This is the middle housing of a washed-down electric rod cylinder, 64 mm square to match its neighbours and 361 mm long between them; it holds the servo motor. From its front face and centre line: a 56 mm spigot enters 17 mm at the front and another 7 mm at the rear, both with O-rings; a 55.95 mm bearing carrier stops at 214 mm, and a 55.9 mm stator follows from 245 to 321 mm. Four M5 tie rods on a 51 mm square clamp it with 10 kN, and a 3 mm dowel stands 6 mm out of each neighbour, 17 mm across and 27.5 mm up. On top, 343 mm back and 16 mm to the dowels' side, sits a 26 mm connector flange with four M2.5 × 6 screws on a 20 mm square, 3.5 mm of each below the flange. Inside its O-ring (20 × 1.5 mm) come a 10.5 × 3.6 mm plug, an M3 earth screw and the stator's 3 mm pin, at 337 mm and 11.5 mm across. Yearly need: 1,000.

A long square body with a round bore and four corner channels is a natural extrusion, and 1,000 a year carries the die. 6063-T6 extrudes well and leads the stator's heat outward.

The bore is extruded at 54.5 mm and opened to 56 mm only where something fits: 18 mm deep at the front, and from 214 mm to the rear. The step left between them, 0.75 mm high, stops the carrier. Carrier, stator and rear spigot share one bore, which keeps them in line. The wall round the stator is 4 mm.

The tie rods run in corner channels behind a 2.5 mm skin. One channel is smaller, which leaves 3.5 mm of metal for the connector's outer screws and room for the dowel holes. A 12 mm hole passes the plug. The connector's four screws stand outside its O-ring, and their 6.5 mm deep holes break through, two into the bore and two into the smaller channel. Blind holes don't fit: the outer screws take up all of their 3.5 mm of wall, and the inner two have only about 1 mm more. Food-grade anaerobic sealant therefore fills all four threads, without which wash water would reach the motor; it also beds the tube's end faces, to keep the channels dry. It cures slowly on aluminium, so an activator goes on first. The tie rods' nuts need the same sealant under their heads, which is asked of the front housing's designer. The bore's mouths are tapered for the O-rings. Clamping puts 10 kN on about 1,200 mm², only 8 MPa.

The part in OpenSCAD (millimetres):

```openscad
/* Main tube, built from the middle of its front face: z runs to the rear, y points up and x to the dowels' side.

X_TUBE, X_CARRIER and POWER_AT count from the whole cylinder's front face, 27 mm ahead of the tube's.
*/

$fn = 192;
eps = 0.01;

COARSE = [[2.5, 0.45], [3, 0.5], [5, 0.8]];  // ISO metric pitches
BREAK = 0.3;  // broken edge
SPIGOT_ROOM = 1;  // beyond the end of a spigot
M2_5 = 2.5;
M3 = 3;
FRAME = 64;
FRAME_R = 4;
HEAD_L = 27;
TUBE_L = 361;
X_TUBE = HEAD_L;
SPIGOT_D = 56;
O_RING_LEAD = 1;  // chamfer of a bore that an O-ring enters
DOWEL_D = 3;
DOWEL_SLIP = 3.2;
DOWEL_HOLE = 7;
TUBE_DOWEL = [17, 27.5];
TIE_PITCH = 51;
HEAD_SPIGOT_L = 17;
TUBE_MOUTH = HEAD_SPIGOT_L + SPIGOT_ROOM;
TUBE_BORE = 54.5;
TUBE_SKIN = 2.5;
CHANNEL_R = 1.5;
// the upper channel on the dowels' side is smaller, which leaves metal for the connector and the dowels
CHANNEL_FROM = 22.5;
CHANNEL_TOP = 28.5;
X_CARRIER = 241;
CARRIER_STOP = X_CARRIER - X_TUBE;
POWER_AT = [370, 16];
FLANGE_PITCH = 20;
POWER_HOLE = 12;
// from the power flange's middle, all inside its O-ring
POWER_HOLE_AT = [3, -1.5];
EARTH_AT = [-4.5, 3];
STATOR_PIN_AT = [-6, -4.5];
EARTH_TAP = 6.5;

FLANGE_SCREWS = [for (i = [-1, 1], j = [-1, 1]) [i, j] * FLANGE_PITCH / 2];


// Turns an outline of corners [diameter, z] about z.
module turned(outline) {
    rotate_extrude()
        polygon([for (p = outline) [p[0] / 2, p[1]]]);
}

module frame_section() {
    offset(r = FRAME_R)
        square(FRAME - 2 * FRAME_R, center = true);
}

// How deep the tap drill goes for a thread of that depth.
function drilled(thread, depth) = depth + 2 * lookup(thread, COARSE);

// A hole down from the origin.
module hole(d, depth) {
    translate([0, 0, -depth])
        cylinder(d = d, h = depth + eps);
}

// A blind tapped hole: the thread at its major diameter, and the tap drill beyond it.
module tapped(thread, depth) {
    hole(thread, depth);
    hole(thread - lookup(thread, COARSE), drilled(thread, depth));
}

// A hole with a 90 degree countersink that breaks its edge.
module broken_hole(d, depth) {
    hole(d, depth);
    translate([0, 0, -BREAK])
        cylinder(r1 = d / 2, r2 = d / 2 + BREAK + eps, h = BREAK + eps);
}

// Places on a face that looks toward the rod.
module from_front(z, places) {
    for (p = places)
        translate([p[0], p[1], z])
            rotate([180, 0, 0])
                children();
}

module from_rear(z, places) {
    for (p = places)
        translate([p[0], p[1], z])
            children();
}

// Places [along, across] round a connector, on the top of the section that begins at start, counted from the cylinder's front face.
module from_top(at, start, places = [[0, 0]]) {
    for (p = places)
        translate([at[1] + p[1], FRAME / 2, at[0] - start + p[0]])
            rotate([-90, 0, 0])
                children();
}

module channels() {
    inside = FRAME - 2 * TUBE_SKIN;
    offset(r = CHANNEL_R)
        offset(delta = -CHANNEL_R)
            difference() {
                square(inside, center = true);
                circle(d = FRAME);
                square([CHANNEL_FROM, FRAME]);
                translate([0, CHANNEL_TOP])
                    square(FRAME);
            }
}

// The extrusion: a round bore, and a channel for a tie rod in each corner.
module tube_section() {
    difference() {
        frame_section();
        circle(d = TUBE_BORE);
        channels();
    }
}

module tube() {
    difference() {
        linear_extrude(TUBE_L)  // both end faces are bedded in anaerobic sealant
            tube_section();

        turned([
            [0, -eps],
            [SPIGOT_D + O_RING_LEAD + eps, -eps],
            [SPIGOT_D, O_RING_LEAD],
            [SPIGOT_D, TUBE_MOUTH],
            [0, TUBE_MOUTH]
        ]);
        // one bore for the bearing carrier, the stator and the block's spigot
        turned([
            [0, CARRIER_STOP],
            [SPIGOT_D, CARRIER_STOP],
            [SPIGOT_D, TUBE_L - O_RING_LEAD],
            [SPIGOT_D + O_RING_LEAD + eps, TUBE_L + eps],
            [0, TUBE_L + eps]
        ]);

        from_top(POWER_AT, X_TUBE, [POWER_HOLE_AT])
            broken_hole(POWER_HOLE, FRAME / 4);
        from_top(POWER_AT, X_TUBE, [STATOR_PIN_AT])
            hole(DOWEL_D, FRAME / 4);
        from_top(POWER_AT, X_TUBE, [EARTH_AT])
            tapped(M3, EARTH_TAP);
        // through the wall, outside the O-ring: anaerobic sealant fills the threads
        from_top(POWER_AT, X_TUBE, FLANGE_SCREWS)
            hole(M2_5, (FRAME - TIE_PITCH) / 2);

        from_front(0, [TUBE_DOWEL])
            hole(DOWEL_SLIP, DOWEL_HOLE);
        from_rear(TUBE_L, [TUBE_DOWEL])
            hole(DOWEL_SLIP, DOWEL_HOLE);
    }
}

tube();
```
